A tubular rod keeps the wrist of a palletizing robot level. Each end of the tube needs an eye that houses the pivot's bearings. 600 eyes a year.

Datum: the eye's middle plane, which contains the tube's axis.

- Tube: steel, 48.3 mm outside, 3.2 mm wall, welded to the eye's side.
- Bearings: two 32006 taper roller bearings, 55 mm outside, back to back, with the cup backs 2 mm from the middle plane.
- Seals: 55 mm outside, seated at 21 to 28 mm on both sides.
- The lug that carries the pin begins 35 mm from the middle plane.
- Load: up to 8.5 kN along the rod, swinging, in abrasive dust.

Welding is the first demand on this ring, so it is S235, turned from hollow bar.

At 60 mm long it covers bearings and seals with 2 mm over at each end, and clears the lug by 5 mm. The seats are 54.95 mm, a press fit for the cups. Between them a rib 4 mm wide, bored to 48 mm, gives each cup a shoulder about 3.5 mm high.

The outside is 88 mm, which leaves a wall of 16.5 mm. The load hardly needs that: 8,500 N over two such walls is about 4 MPa of direct stress. The thickness stiffens the seats against the weld on one side. The seats are finished after welding and masked for painting.

The part in CadQuery (millimetres):

```python
"""Rod eye."""

import cadquery as cq

PRESS = 0.05
EDGE = 0.8

ROD_BEARING_OUTSIDE = 55  # 32006
EYE_D, EYE_LONG, EYE_RIB = 88, 60, 4
RIB_BORE = 48

seat = ROD_BEARING_OUTSIDE - PRESS
seat_depth = (EYE_LONG - EYE_RIB) / 2

eye = (
    cq.Workplane("XY")
    .cylinder(EYE_LONG, EYE_D / 2)
    .faces(">Z").workplane()
    .cboreHole(RIB_BORE, seat, seat_depth)
    .faces("<Z").workplane()
    .hole(seat, seat_depth)
)

# every outer corner is chamfered
eye = eye.faces("<Z or >Z").edges().chamfer(EDGE)
eye = eye.edges(cq.selectors.RadiusNthSelector(0)).chamfer(EDGE)

result = eye
```
